Under the sill of a turret punch press, upright cross plates hold the frame's two mild-steel side plates apart; design one of them. The side plates' inner faces are 450 mm apart, the sill plate lies 600 mm above the rib's foot, and a cable pipe of 80 mm diameter, slid in endwise, runs square through the rib with its axis 90 mm above the foot and 140 mm behind the middle. At three of the four places a bracket on the outside of each side plate carries about 5 kN (an estimate), 595 mm out from the rib's edge; the press stands in a dry workshop, and 400 ribs are needed a year.

The rib fills a rectangle between three plates and lets one pipe through, so it is a flat blank of 450 x 600 mm. I cut it from 20 mm S235, which welds readily to the mild-steel side plates and is painted with them.

The brackets bend it with 5 kN x 595 mm = 3.0 kN m. Even if only the 469 mm above the pipe hole carried this, the stress would be 3.0e6 / (20 x 469² / 6) = 4 MPa. Strength therefore doesn't set the thickness.

The hole is 81 mm wide, so that the long pipe slides through all the ribs. Its centre lies 90.5 mm up, half a millimetre above the pipe's axis. The pipe thus rests on the bottom of the hole, with 1 mm of play above it. Between the hole and the near edge 44.5 mm of plate remain for the weld to the side plate.

The model, in CadQuery:

```python
"""Sill rib, lying flat: x runs up from its foot, y from the middle to the rear.

FRAME_Z, SILL_PLATE_Z and PIPE_Z are heights above the floor; the foot is at FRAME_Z.
"""

import cadquery as cq

FRAME_Y, PLATE_T = 265, 40
INNER_Y = FRAME_Y - PLATE_T
FRAME_Z = 30
WEB_T = 20
SILL_PLATE_Z = (630, 660)
CABLE_WAY_D = 80
PIPE_PLAY = 1
PIPE_Y = 140
PIPE_Z = 120

length = SILL_PLATE_Z[0] - FRAME_Z
t = WEB_T
cable_way = True

part = cq.Workplane("XY").box(length, 2 * INNER_Y, t, centered=(False, True, False))
if cable_way:
    part = part.cut(
        cq.Workplane("XY")
        .center(PIPE_Z - FRAME_Z + PIPE_PLAY / 2, PIPE_Y)
        .circle((CABLE_WAY_D + PIPE_PLAY) / 2)
        .extrude(t)
    )  # the cable pipe lies in it

result = part
```
